A robot's thumb swings on a 4 mm shaft under the palm, and this part hangs that shaft from the palm's flat front plate, whose face is 6.2 mm from the shaft's axis. The thumb's parts on the shaft are 31.5 mm long together; at the rear end they include a drum of 12.5 mm radius, and the shaft turns in two lined bushes, 5.5 mm outside and 4 mm long, each pressed with up to 600 N. A ring-shaped angle sensor of 9.5 mm has to sit true to the shaft on the rear end. Toward the palm's middle, conduits sweep through the space up to 18 mm from the axis, between 4 and 28 mm from the rear thrust face. Needed: ten a year, for dry rooms.

Two separate bearing blocks would have to be lined up at each assembly. I make both bush seats in one piece, milled from 7075 and bored in line.

It is a bar under the plate with an arm at each end. The arms are 4 mm thick, as wide as the bushes, and stand 31.6 mm apart, which leaves the thumb 0.1 mm of play. Their ends are rounded at 6.2 mm about the shaft, so they meet the plate's face and keep 3.4 mm of metal round each bush.

The bar starts 14 mm from the axis, 1.5 mm clear of the drum. Between the arms it is cut back to 18.5 mm, where the conduits sweep, and 6 mm of width remain. The corners of that cut are rounded at 1 mm at most; a cutter let in between the arms leaves them so. The bar then stands 18.1 mm from the axis where the conduits' space begins, 4 mm from the rear thrust face, and 18.2 mm where it ends. With corners of 4.2 mm it would stand 15.6 mm from the axis at the rear, 2.4 mm inside that space, and it would be nearly as bad at the front end. At an arm's root, 600 N x 14 mm gives about 130 MPa.

A recess 0.5 mm deep centres the sensor. Two M3 screws through the plate hold the bar near its ends. The finish is black anodising.

The model, in CadQuery:

```python
"""Thumb bracket. Both bush seats of the thumb's shaft in one piece.

x runs along the shaft from rear to front, and the rear thrust face is at x = 53.7. The shaft's axis is at y = 28, z = -20.5;
the plate's face is above it, at z = -14.3, and the palm's middle lies toward -y.
"""

import math
import cadquery as cq

FINGER_PITCH = 28
THUMB_AT = (71.5, FINGER_PITCH, -38.5)
SPREAD_PIN = 4
RUNNING = 0.05
LEAD_IN = 0.3
SPREAD_BUSH = (SPREAD_PIN, 5.5, 4)
SPREAD_SEAT = SPREAD_BUSH[1]
SENSOR_D = 9.5
SENSOR_SINK = 0.5
FINGER = dict(height=10)
THUMB = dict(back=18, height=13.5)
PLATE_IN = 10.3
PLATE_T = 4
BRACKET_SCREWS, BRACKET_BAR = [(53.5, 9.5), (85.8, 9.5)], (3.5, 14, -22)
THUMB_BAY = (57.5, 74, 82, 9.5)  # room for the thumb's conduits when it opens flat: x from, x to in the front plate and in the bracket, y
OPPOSITION_T = 4


def polar(r, degrees, centre=(0, 0)):
    return centre[0] + r * math.cos(math.radians(degrees)), centre[1] + r * math.sin(math.radians(degrees))


def bearing_of(a, b):
    return math.degrees(math.atan2(b[1] - a[1], b[0] - a[0]))


def box(u0, u1, v0, v1, z0, z1):
    return cq.Workplane("XY", origin=(u0, v0, z0)).box(u1 - u0, v1 - v0, z1 - z0, centered=False)


OPPOSITION_Z = THUMB_AT[2] + THUMB["back"]
PLATE_OUT, PLATE_GAP = PLATE_IN + PLATE_T, PLATE_IN - FINGER["height"]
BRACKET_X = (THUMB_AT[0] - THUMB["height"] - OPPOSITION_T - PLATE_GAP, THUMB_AT[0] + THUMB["height"] + PLATE_GAP)

rear, front = BRACKET_X
y0, y1, low = BRACKET_BAR

# The section in y and z: the bar's underside runs tangent into the round about the shaft
axis = (THUMB_AT[1], OPPOSITION_Z)
r = -PLATE_OUT - OPPOSITION_Z
tangent = bearing_of((y0, low), axis) - math.degrees(math.acos(-r / math.dist((y0, low), axis)))
bracket = (
    cq.Workplane("YZ", origin=(rear - PLATE_T, 0, 0))
    .moveTo(y0, -PLATE_OUT)
    .lineTo(y0, low)
    .lineTo(*polar(r, tangent, axis))
    .threePointArc(polar(r, (tangent + 90) / 2, axis), polar(r, 90, axis))
    .close()
    .extrude(front - rear + 2 * PLATE_T)
)

bracket = bracket.cut(box(rear, front, y1, 45, -35, 0))
bay = box(THUMB_BAY[0], THUMB_BAY[2], THUMB_BAY[3], 45, -35, 0)
bracket = bracket.cut(bay.edges("|Z").fillet(1))  # wider corners would stand in the conduits' space

# Sensor seat and bush seats
shaft = (0, THUMB_AT[1], OPPOSITION_Z)
bracket = (
    bracket.faces("<X").workplane(origin=shaft)
    .hole(SENSOR_D + RUNNING, SENSOR_SINK)
    .faces("<X").workplane(offset=-SENSOR_SINK, origin=shaft)
    .cskHole(SPREAD_SEAT, SPREAD_SEAT + 2 * LEAD_IN, 90, PLATE_T)
    .faces(">X").workplane(origin=shaft)
    .cskHole(SPREAD_SEAT, SPREAD_SEAT + 2 * LEAD_IN, 90, PLATE_T)
)

bracket = (
    bracket.faces(">Z").workplane(origin=(0, 0, 0))
    .pushPoints(BRACKET_SCREWS)
    .hole(3, 12)
)

result = bracket
```
